Two of these shafts meet at right angles in a robot's wrist and carry up to 1 N m at 3,800 rpm through a pair of mitre gears to the last joint, so 600 are needed a year. Measured from the point where the axes cross, each carries a mitre gear from 10.2 to 23 mm, a 3 mm shim, 8 × 16 × 5 mm bearings at 26 and 44 mm with a spacer between them, and a driving or driven hub that starts no nearer than 52 mm and ends beyond 71 mm. Gear and hub have 8 mm bores with 2 mm keyways, and everything between the gear and the outer bearing must be clamped without play.

I turn the shaft from C45 steel to 7.99 mm, so that bearings, spacer, shim and gear slide on from the inner end. A 10.4 mm collar from 49 to 52 mm is the stop for all of them, and its other side is the stop for a pulley.

The shaft starts at 10.5 mm, 0.3 mm inside the gear's face. A washer and an M3 screw in the shaft's end therefore press on the gear and clamp the whole stack. The outer end has the same thread and stops at 71 mm, short of the hub's end.

Each key seat is 8 mm long and 1.2 mm deep. At 1 N m the key carries 250 N on 0.8 × 6 mm, or 52 MPa. M3 is small enough to leave 1.3 mm between thread and key seat. Counting only the 5.6 mm core round that 3 mm thread, torsion is 32 MPa.

CAD program (CadQuery, mm):

```python
"""Bevel shaft."""

import math
import cadquery as cq

LEAD = 0.5
COARSE = {3: 0.5, 4: 0.7, 5: 0.8, 6: 1, 8: 1.25, 10: 1.5, 12: 1.75, 16: 2}


def hollow_of(size, length):
    """The room that one machined feature leaves, with its mouth at z = 0."""
    pitch = COARSE[size]
    major, r = size / 2, (size - pitch) / 2
    depth = length + math.ceil(3 * pitch)
    tip = r / math.tan(math.radians(59))
    return (
        cq.Workplane("XZ")
        .polyline([(0, 0), (major, 0), (major, -length), (r, -length), (r, -depth), (0, -depth - tip)])
        .close()
        .revolve(360, (0, 0, 0), (0, 1, 0))
    )


END_SCREW = (3, 7.5)
PULLEY_Y = 52
SHAFT_D, SHAFT_FROM, SHAFT_TO, SHAFT_BEARING, SHAFT_BEARINGS_AT = 8, 10.5, 71, (8, 16, 5), (26, 44)
KEY = 2
KEY_L = 8
KEY_SUNK = 1.2
KEYS_AT = (17.5, 64)
TRUNNION_END = SHAFT_BEARINGS_AT[1] + SHAFT_BEARING[2]
COLLAR_D = 10.4

# z is the distance from the wrist's centre.
r = SHAFT_D / 2 - 0.005
shaft = (
    cq.Workplane("XY", origin=(0, 0, SHAFT_FROM))
    .circle(r)
    .extrude(SHAFT_TO - SHAFT_FROM)
    .faces("<Z or >Z")
    .edges()
    .chamfer(LEAD)
)
collar = cq.Workplane("XY", origin=(0, 0, TRUNNION_END)).circle(COLLAR_D / 2).extrude(PULLEY_Y - TRUNNION_END)
shaft = shaft.union(collar)

key_seats = (
    cq.Workplane("YZ", origin=(SHAFT_D / 2 - KEY_SUNK, 0, 0))
    .pushPoints([(0, z) for z in KEYS_AT])
    .slot2D(KEY_L, KEY, 90)
    .extrude(KEY)
)
shaft = shaft.cut(key_seats)

end_hole = hollow_of(*END_SCREW)
shaft = shaft.cut(end_hole.rotate((0, 0, 0), (1, 0, 0), 180).translate((0, 0, SHAFT_FROM)))
shaft = shaft.cut(end_hole.translate((0, 0, SHAFT_TO)))

result = shaft
```
